A toy's wheel must be driven one way by its axle and run free the other way, and this piece makes the link. It sits inside a ring in the wheel with five inward teeth: radius 6.2 in the gaps, 5.3 on the crests. Each tooth has one steep face and one ramp of 24 degrees. On the axle's centre stands a block, 4.6 x 3.3 mm with corners rounded to 0.4, that turns with the axle and may guide the piece. Along the axis there is 1.5 of room. It must engage in any position without help from gravity, at about 105 rpm in grease. When a child twists the wheels against each other, the locked clutch sees 0.15 N m. Each robot has one, and 300,000 are built a year.

Five is an odd number, so opposite every crest lies a gap. A solid bar across the ring uses this: when a ramp pushes one end in, the other end moves out into a gap. It always engages and needs no spring.

The bar is 11.2 from nose to nose. A crest and the gap opposite are 5.3 + 6.2 = 11.5 apart, which leaves 0.3 free. Its window is 5.8 x 3.4 and slides on the block by 1.2. A crest at one end pushes the other nose out to at least 11.2 - 5.3 = 5.9, or 0.6 past the crests. At 1.3 thick it has 0.2 of play along the axis.

Locked, one nose bears on a crest's edge with 150 / 5.3 = 28 N. At its 1.2 wide root, up to 0.8 away, this bends with 28 x 0.8 / 0.31 = 72 MPa. The window's sides, 5.8 long and 1.35 wide, fare worse. The block's corners press on them 1.9 from the axis, the harder one with (150 / 1.9 + 28) / 2 = 53 N, up to 1.6 from the side's end, as the locked nose stands out. Taken as a beam fixed at both ends, the side bends with 53 x 1.6 x (4.2 / 5.8)² / 0.395 = 113 MPa. Moist PA6 yields at about 45 MPa, so plain PA6 would miss the child's twist by a factor of two and a half. The material is therefore PA6 with 50% glass, which bears about 150 MPa when moist, a third more than the sides see. The gate lies on one flat face, on the centre line between the window and one nose: the weld, only about half as strong, then runs down the middle of the other nose, where bending hardly pulls on it, and not through a side. The gate's scar may stand 0.1 high at most, which leaves 0.1 of the play along the axis. Even then the twist is for rare abuse, not steady load, and is to be tested. PA6 is chosen for toughness and for sliding in grease. The glass wears the ring more than plain PA6 would; no spring presses the two together, but this wear is to be tested too. The flat, symmetrical shape is injection moulded in one half of the tool and can go in either way up.

The model, in FreeCAD:

```python
"""Clutch pawl, of PA6 with 50% glass. Its gate lies on a flat face, on the centre line between the window and one nose."""

import FreeCAD as App
import Part
from FreeCAD import Vector

SLIP = 0.1
PAWL_TIP, PAWL_NOSE, PAWL_H, PAWL_BODY = 5.6, 1.2, 1.3, [(4.5, 0.6), (3.4, 3.05)]
PAWL_CARRIER, PAWL_TRAVEL = (4.6, 3.3), 1.1  # length and width over the flats


def both_sides(half):
    return half + [(-x, z) for x, z in reversed(half) if x]


quarter = [(PAWL_TIP, PAWL_NOSE / 2 - 0.15), (PAWL_TIP - 0.15, PAWL_NOSE / 2), *PAWL_BODY]
outline = [Vector(x, y, 0) for x, y in both_sides([(x, -y) for x, y in reversed(quarter)] + quarter)]
pawl = Part.Face(Part.makePolygon(outline + outline[:1])).extrude(Vector(0, 0, PAWL_H))

length, width = PAWL_CARRIER[0] + PAWL_TRAVEL + SLIP, PAWL_CARRIER[1] + SLIP
window = Part.makeBox(length, width, PAWL_H, Vector(-length / 2, -width / 2, 0))
window = window.makeFillet(0.3, [e for e in window.Edges if e.BoundBox.ZLength > PAWL_H / 2])

result = pawl.cut(window)
Part.show(result)
```
